The lowest cover of a round delivery robot comes in two halves. This half closes the trailing side and takes the knocks there.
- Datum: the robot's axis at floor level; this half covers y below 0.
- The other half meets it at y = 0, with an outside radius of 260 at height 94 and 237 at 266. Tapped M4 plates bridge each seam inside, 13 mm from it, at heights 108, 178 and 248.
- A cover above starts at 266; this half must slide out level from under it.
- Steel base plate: radius 245, heights 87 to 93. Deck: radius 232, top at 263, with an upright tab 110 wide whose outer face is at y = -218.
- Two mounting lugs follow its inner wall, 55° each side of the middle.
- Two ultrasonic sensors in 18 mm rubber sleeves at x = ±28, height 188.
- Stay 40 mm off the floor. Knocks: 56 kg reversing at 0.3 m/s. 3,000 a year.

This is a large visible cover with ribs inside, needed 3,000 times a year, so it is injection-moulded in ABS with a 3 mm wall.

The outside narrows all the way up, from 260.7 mm radius at the foot (56 mm high) to 237. Cavity and core therefore part along the upright axis without slides. The level holes for sensors and seam screws would need slides, so they are drilled afterwards.

At the top a flange turns in to radius 208 and lies on the deck, cut away round the tab. It stops 0.5 mm below the cover above, so the skirt slides out freely.

A reversing knock carries ½ × 56 × 0.3² = 2.5 J. Seven upright ribs end 1 mm from the base plate's edge: at a rib the wall gives that much, then steel takes the blow. One stands in the middle, for a reversing robot meets a wall straight behind. Without it the nearest would be 18° to each side, and the wall could bend in 12 mm before it reached the plate. This rib runs out to the pad's wall.

The ribs' draft thickens them upward from 1.1 mm at the foot. With 0.5° a side they would be 2.5 mm thick at height 165, over 80% of the wall, and show outside as sink marks. The draft is therefore 0.25° a side, with the same on the ribs' inner edge, and the core is polished along the pull. They are 1.8 mm thick at 165, 60% of the wall, and run out at 181 with 1.9 mm.

Along each seam the inside is flat and the wall about 4 mm thick there, which gives the countersunk screws some depth and the seam plates a true seat. A raised pad marks the middle.

The model, in CadQuery:

```python
"""Door skirt."""

import math
import cadquery as cq

FAR = 1200  # beyond every piece
SIDES = (-1, 1)  # left, right


def tan(angle):
    return math.tan(math.radians(angle))


CLEAR = {3: 3.4, 4: 4.5, 5: 5.5, 6: 6.6, 10: 10.5}
WALL, DRAFT = 3, 1
WAIST_R, WAIST_Z, FLARE_R = 215, 610, 2650
SKIRT_R, SKIRT_Z, SKIRT_KNEE = 260, 56, 94
BAND_Z = 266
PAD_W, PAD_FOOT_W, PAD_Z, PAD_TOP = 96, 122, 136, 143  # raised pad in the middle of each skirt half
SONAR_X, SONAR_Z, SONAR_D = 28, 188, 18
SKIRT_FLANGE_R, SKIRT_GAP, SKIRT_RIB_ANGLES = 208, 0.5, (-80, -44, -18, 18, 44, 80)
SKIRT_RIB_T, SKIRT_RIB_DRAFT, SKIRT_RIB_TOP = 1.1, 0.25, 190  # thickness at the foot; little draft, against sink marks; the top lies within the wall
SKIRT_SEAM_ZS, SKIRT_SEAM_T = (108, 178, 248), 4  # pairs of screws that join the skirt's halves, and the wall there
SEAM_Y = 13
FOOT_X = 45
FOOT_Y = -218
BASE_Z, BASE_R = 87, 245
DECK_TOP = BAND_Z - WALL


def skin_r(z):
    return WAIST_R + FLARE_R - math.sqrt(FLARE_R**2 - (z - WAIST_Z) ** 2)


def skirt_r(z):
    return SKIRT_R + (skin_r(BAND_Z) - SKIRT_R) * (z - SKIRT_KNEE) / (BAND_Z - SKIRT_KNEE)


def turn_z(angle):
    return cq.Location((0, 0, 0), (0, 0, 1), angle)


def on_skirt(x, z):
    """A pair of places on the outside of the skirt's -y half."""
    return [
        turn_z(side * math.degrees(math.asin(x / skirt_r(z))))
        * cq.Location((0, -skirt_r(z), z), (1, 0, 0), 90 - SKIRT_LEAN)
        for side in SIDES
    ]


SKIRT_LEAN = math.degrees(math.atan2(SKIRT_R - skin_r(BAND_Z), BAND_Z - SKIRT_KNEE))
SONARS = on_skirt(SONAR_X, SONAR_Z)


def turned(points):
    """The outline (r, z) turned about z."""
    return cq.Workplane("YZ").polyline(points).close().revolve(360, (0, 0, 0), (0, 1, 0))


def skirt_body(inset=0, z0=SKIRT_Z, z1=BAND_Z):
    """The skirt as a solid, with the pad on its -y side."""
    foot, top = SKIRT_R + (SKIRT_KNEE - z0) * tan(DRAFT) - inset, z1 - inset
    body = turned([(0, z0), (foot, z0), (SKIRT_R - inset, SKIRT_KNEE), (skirt_r(top) - inset, top), (0, top)])
    brow = SKIRT_R - (PAD_Z - SKIRT_KNEE) * tan(DRAFT) - inset
    ring = turned([
        (200, SKIRT_KNEE),
        (SKIRT_R - inset, SKIRT_KNEE),
        (brow, PAD_Z - inset / 3),
        (skirt_r(PAD_TOP) - inset - 1, PAD_TOP - inset / 3),
        (200, PAD_TOP),
    ])
    foot_x, top_x = PAD_FOOT_W / 2 - inset, PAD_W / 2 - inset
    pad = (
        cq.Workplane("XZ")
        .polyline([(-foot_x, SKIRT_KNEE - 1), (foot_x, SKIRT_KNEE - 1), (top_x, PAD_TOP + 1), (-top_x, PAD_TOP + 1)])
        .close()
        .extrude(FAR)
    )
    return body.union(ring.intersect(pad))


def skirt_room():
    """The inside of the skirt, with a flat along each seam."""
    right = [(skirt_r(z) - SKIRT_SEAM_T, z) for z in (SKIRT_Z - 2, BAND_Z)]
    flats = (
        cq.Workplane("XZ")
        .polyline(right + [(-x, z) for x, z in right[::-1]])
        .close()
        .extrude(FAR, both=True)
    )
    return skirt_body(WALL, SKIRT_Z - 1).intersect(flats)


def rib_outline(t, r0):
    return [(-t, -r0), (t, -r0), (t, -SKIRT_R), (-t, -SKIRT_R)]


# it slides out from under the band
skirt = skirt_body(z1=BAND_Z - SKIRT_GAP).cut(skirt_room())

# ribs that pass a knock on to the base plate
more = (SKIRT_RIB_TOP - BASE_Z) * tan(SKIRT_RIB_DRAFT)
rib = (
    cq.Workplane("XY", origin=(0, 0, BASE_Z))
    .polyline(rib_outline(SKIRT_RIB_T / 2, BASE_R + 1))
    .close()
    .workplane(offset=SKIRT_RIB_TOP - BASE_Z)
    .polyline(rib_outline(SKIRT_RIB_T / 2 + more, BASE_R + 1 - more))
    .close()
    .loft(ruled=True)
)
rib_limit = skirt_body(WALL / 2)  # halfway into the wall, behind the pad too
for angle in (*SKIRT_RIB_ANGLES, 0):
    skirt = skirt.union(rib.rotate((0, 0, 0), (0, 0, 1), angle).intersect(rib_limit))

skirt = skirt.cut(cq.Workplane("XY").box(2 * FAR, FAR, 2 * FAR, centered=(True, False, True)))

# what stays is the flange that lies on the deck
deck = cq.Workplane("XY", origin=(0, 0, DECK_TOP - 1))
opening = deck.circle(SKIRT_FLANGE_R).extrude(WALL + 2)
tab = deck.rect(2 * FOOT_X + 30, 2 * (2 - FOOT_Y)).extrude(WALL + 2)  # for the deck's tab
skirt = skirt.cut(opening.union(tab))

sonar = cq.Workplane("XY").cylinder(4 * WALL, SONAR_D / 2).val()
for place in SONARS:
    skirt = skirt.cut(cq.Workplane(obj=sonar.moved(place)))

# the heads of the seam screws, for ISO 10642 M4
countersink = turned([(0, -9), (CLEAR[4] / 2, -9), (CLEAR[4] / 2, -2.25), (6, 1.5), (0, 1.5)]).val()
for turn, y in ((180, SEAM_Y), (0, -SEAM_Y)):
    for z in SKIRT_SEAM_ZS:
        # on the flats inside; z points out
        seam = turn_z(turn) * cq.Location((skirt_r(z) - SKIRT_SEAM_T, y, z), (0, 1, 0), 90 - SKIRT_LEAN)
        place = seam * cq.Location((0, 0, SKIRT_SEAM_T - 0.7))
        skirt = skirt.cut(cq.Workplane(obj=countersink.moved(place)))

result = skirt
```
